Job: tie the two side walls of a tracked chassis together at its front upper corner, and hold the edges of two removable covers. The walls' inner faces are 332 mm apart.

Take the corner line of the covers' undersides as datum, with x from the middle. The front cover rises rearward from it at 17° to level. The nose plate drops from it, so that the surface turns through 83° at the corner.

Front cover screws: M5, 12 mm from the corner, at x = ±156 and ±52. Nose plate screws: M5, 12 mm from the corner, at x = 0, ±84 and ±156.

A splash baffle on the back of the nose plate begins 25.5 mm below the corner, so stay above it. The member carries no payload. It gets wet from puddles. The screws must go in from outside, with nothing to hold behind. We build 200 a year.

The baffle and the screw rows leave a narrow band: the nose leg must hold a thread at 12 mm and end before 25.5. I make both legs 23 mm, which leaves 11 mm of metal beyond the screws' centres and 2.5 mm to the baffle.

The rail is S235, laser-cut and folded once through 83°. At 5 mm it takes an M5 thread of full diameter length, so the nine screws need no nuts.

The bend radius matters here. With 5 mm inside and 10 mm outside, the curve ends 10 x tan 41.5° = 8.8 mm from the corner. The holes begin at 9.5 mm, so they stand wholly in the flat. A radius of 6 mm would already run into them.

The rail fills the 332 mm between the walls and is welded to both. Drilling and tapping follow in a jig, and it is painted with the frame.

CAD program (FreeCAD, mm):

```python
"""Nose rail. The origin lies on the corner line, with x from the middle; y runs down the nose plate's underside and z points out through that plate, so the front cover's leg hangs down."""

import math
import FreeCAD as App
import Part
from FreeCAD import Vector


def polar(length, angle, start=(0, 0)):
    return (start[0] + length * math.cos(math.radians(angle)), start[1] + length * math.sin(math.radians(angle)))


def heading(a, b):
    return math.degrees(math.atan2(b[1] - a[1], b[0] - a[0]))


HULL_W = 340
WALL = 4
INSIDE_X = HULL_W / 2 - WALL
TAIL = (-307, 110)
LEAN, REAR_L, PANEL_SLOPE, PANEL_L, ROOF_L, FRONT_SLOPE = 10, 180, 25, 133, 280, 17
FRONT_L = 330
CREASE = polar(REAR_L, 90 + LEAN, TAIL)
ROOF_REAR = polar(PANEL_L, PANEL_SLOPE, CREASE)
ROOF_FRONT = polar(ROOF_L, 0, ROOF_REAR)
NOSE = polar(FRONT_L, -FRONT_SLOPE, ROOF_FRONT)
CHIN = polar((NOSE[1] - TAIL[1]) / math.cos(math.radians(LEAN)), -90 - LEAN, NOSE)
CORNERS = [TAIL, CREASE, ROOF_REAR, ROOF_FRONT, NOSE, CHIN]
FACES = ["rear", "panel", "roof", "front", "nose", "belly"]
FACE_WAY = {face: heading(CORNERS[k], CORNERS[(k + 1) % 6]) for k, face in enumerate(FACES)}
SCREW_X, SCREW_EDGE, LID_SCREW_EDGE = 156, 12, 28
ROW_2, ROW_4, ROW_5 = [-SCREW_X, SCREW_X], [SCREW_X * k / 3 for k in (-3, -1, 1, 3)], [-SCREW_X, -84, 0, 84, SCREW_X]
FIRST_ROW = {"rear": ROW_4, "panel": ROW_4, "roof": ROW_2, "front": ROW_4, "nose": ROW_5, "belly": ROW_4}
LAST_ROW = {"rear": ROW_5, "panel": ROW_2, "roof": ROW_4, "front": ROW_4, "nose": ROW_5, "belly": ROW_5}
FIRST_EDGE = {face: LID_SCREW_EDGE if face == "roof" else SCREW_EDGE for face in FACES}
RAIL_T, RAIL_R, RAIL_MARGIN = 5, 5, 11
DECK_ROW, DECK_HOLE = [-130, 130], 9  # for the rails at the roof's two ends; the nose rail has none of these holes


def joined(arcs):
    """A face within arcs (start, middle, end) and the straight lines between them."""
    edges = []
    for (start, middle, end), following in zip(arcs, arcs[1:] + arcs[:1]):
        if start != end:
            edges.append(Part.Arc(Vector(0, *start), Vector(0, *middle), Vector(0, *end)).toShape())
        edges.append(Part.LineSegment(Vector(0, *end), Vector(0, *following[0])).toShape())
    return Part.Face(Part.Wire(edges))


def turn_at(before, corner, after):
    return (heading(corner, after) - heading(before, corner) + 180) % 360 - 180


def rounded(corners, radii):
    """A polygon with a radius at each corner."""
    arcs = []
    for k, (corner, r) in enumerate(zip(corners, radii)):
        way, turn = heading(corners[k - 1], corner), turn_at(corners[k - 1], corner, corners[(k + 1) % len(corners)])
        side = math.copysign(90, turn)
        centre = polar(r, way + side, polar(-r * math.tan(math.radians(abs(turn) / 2)), way, corner))
        arcs.append([polar(r, way - side + turn * share, centre) for share in (0, 0.5, 1)])
    return joined(arcs)


def folded(line, thickness, radius):
    """The section of a folded strip. Its upper face follows the line; the metal lies to the right."""
    turns = [0, *(turn_at(*line[k:k + 3]) for k in range(len(line) - 2)), 0]
    ways = [heading(line[0], line[1]), *(heading(a, b) for a, b in zip(line, line[1:]))]
    under = [polar(thickness / math.cos(math.radians(turn / 2)), way + turn / 2 - 90, corner) for corner, way, turn in zip(line, ways, turns)]
    radii = [[0 if turn == 0 else radius + thickness * (turn * side > 0) for turn in turns] for side in (-1, 1)]
    return rounded(line + under[::-1], radii[0] + radii[1][::-1])


def rail_line(face):
    """The outer faces of the rail in the corner where this face of the hull begins."""
    bend = (FACE_WAY[FACES[FACES.index(face) - 1]] - FACE_WAY[face]) % 360
    return [polar(SCREW_EDGE + RAIL_MARGIN, 180 + bend), (0, 0), (FIRST_EDGE[face] + RAIL_MARGIN, 0)]


def on_rail(face, first_row, last_row):
    """Places on a rail, with z outward: under the first screws of this face, and under the last of the face before."""
    way = heading(*rail_line(face)[:2])
    first = [App.Placement(Vector(x, FIRST_EDGE[face], 0), App.Rotation()) for x in first_row]
    last = [App.Placement(Vector(x, *polar(-SCREW_EDGE, way)), App.Rotation(Vector(1, 0, 0), way)) for x in last_row]
    return first + last


def rail_holes(face):
    return on_rail(face, FIRST_ROW[face], LAST_ROW[FACES[FACES.index(face) - 1]])


def drills(radius, places):
    """Cylinders through the rail's thickness, 1 mm proud on both sides."""
    drill = Part.makeCylinder(radius, RAIL_T + 2, Vector(0, 0, -RAIL_T - 1))
    return [drill.transformed(place.toMatrix()) for place in places]


RAIL_DECK_HOLES = {"roof": on_rail("roof", DECK_ROW, []), "front": on_rail("front", [], DECK_ROW)}
face = "nose"

section = folded(rail_line(face), RAIL_T, RAIL_R)
rail = section.translated(Vector(-INSIDE_X, 0, 0)).extrude(Vector(2 * INSIDE_X, 0, 0))
rail = rail.cut(drills(5 / 2, rail_holes(face)))
if face in RAIL_DECK_HOLES:
    rail = rail.cut(drills(DECK_HOLE / 2, RAIL_DECK_HOLES[face]))

result = rail
Part.show(result)
```
